Each of the robot's six axes has a gauge point for finding zero. A service probe is screwed on and pushes a sprung pin onto a notched stud in the next link. Please design the body that guides the pin.

Heights run from the seat it is tightened onto.
- Below: an M10 hole right through 10 to 20 mm of metal. Above: a spot face 25 mm wide, sunk up to 14 mm.
- The pin is 4.95 mm in diameter. A retaining washer on it, 7.3 mm across, stops against the body's lower end at −13. Another washer, the same size, sits at 18.
- A spring, 6.8 mm outside, pushes up on that upper washer and needs 16 mm.
- The probe, and a cap when idle, screw onto an M14 x 1 thread from 16 to 24.

It is fitted once with a normal spanner or socket. Volume is 9,000 a year.

At 9,000 a year, with small threads and a long fine bore, this is a bar-turning job. Free-cutting steel 11SMnPb30 suits it, blackened against rust. The loads are only a light spring and the tightening torque.

The pin runs in a 5 mm bore, 15 mm long, which gives it 0.05 mm of play. Above that the bore opens to 8 mm from height 2 to the top. This room takes the spring and lets the upper washer move with the pin.

Outside, the M10 thread ends at −13, where the lower washer stops. A 7.8 mm relief under the head lets the thread tool run out, so the head seats flat. The head starts as a 19 mm round collar. Above it, from 2 to 14, is a hexagon 16 mm across flats, which a socket can reach inside the 25 mm spot face. A short neck separates it from the probe's thread.

CAD program (FreeCAD, mm):

```python
"""Gauge cartridge."""

import math
import FreeCAD as App
import Part
from FreeCAD import Vector


def polar(radius, angle):
    return radius * math.cos(math.radians(angle)), radius * math.sin(math.radians(angle))


def ring(diameter, count, start=0):
    return [polar(diameter / 2, start + 360 * k / count) for k in range(count)]


def land(radius, start, end):
    """A straight stretch of a turned profile."""
    return [(radius, start), (radius, end)]


GAUGE_THREAD = 10
GAUGE_LENGTH = 13
GAUGE_FLATS = 16
GAUGE_HEXAGON = (2, 14)
GAUGE_TOP = 24
PROBE_THREAD = 14
PROBE_FROM = 16
FEELER_BORE = 5
FEELER_ROOM = 8
FEELER_SPRING = (2, 18)
GAUGE_PROFILE = [(FEELER_BORE / 2, -GAUGE_LENGTH), (4, -GAUGE_LENGTH), *land(GAUGE_THREAD / 2, 1 - GAUGE_LENGTH, -3), *land(3.9, -3, 0), *land(9.5, 0, GAUGE_HEXAGON[1]), *land(6.2, GAUGE_HEXAGON[1], PROBE_FROM),
                 *land(PROBE_THREAD / 2, PROBE_FROM, GAUGE_TOP - 1), (6, GAUGE_TOP), *land(FEELER_ROOM / 2, GAUGE_TOP, FEELER_SPRING[0]), (FEELER_BORE / 2, FEELER_SPRING[0])]


def outline(points):
    """A flat face through corners (x, y)."""
    corners = [Vector(x, y, 0) for x, y in points]
    return Part.Face(Part.makePolygon(corners + corners[:1]))


def turned(profile):
    """Revolves a profile of (radius, height) about the Z axis."""
    face = outline(profile).rotated(Vector(0, 0, 0), Vector(1, 0, 0), 90)
    return face.revolve(Vector(0, 0, 0), Vector(0, 0, 1), 360)


def prism(face, start, end):
    return face.translated(Vector(0, 0, start)).extrude(Vector(0, 0, end - start))


def hexagon(across_flats):
    return outline(ring(across_flats / math.cos(math.radians(30)), 6))


part = turned(GAUGE_PROFILE)
around = Part.makeCylinder(GAUGE_FLATS, GAUGE_HEXAGON[1] - GAUGE_HEXAGON[0], Vector(0, 0, GAUGE_HEXAGON[0]))
part = part.cut(around.cut(prism(hexagon(GAUGE_FLATS), *GAUGE_HEXAGON)))

result = part
Part.show(result)
```
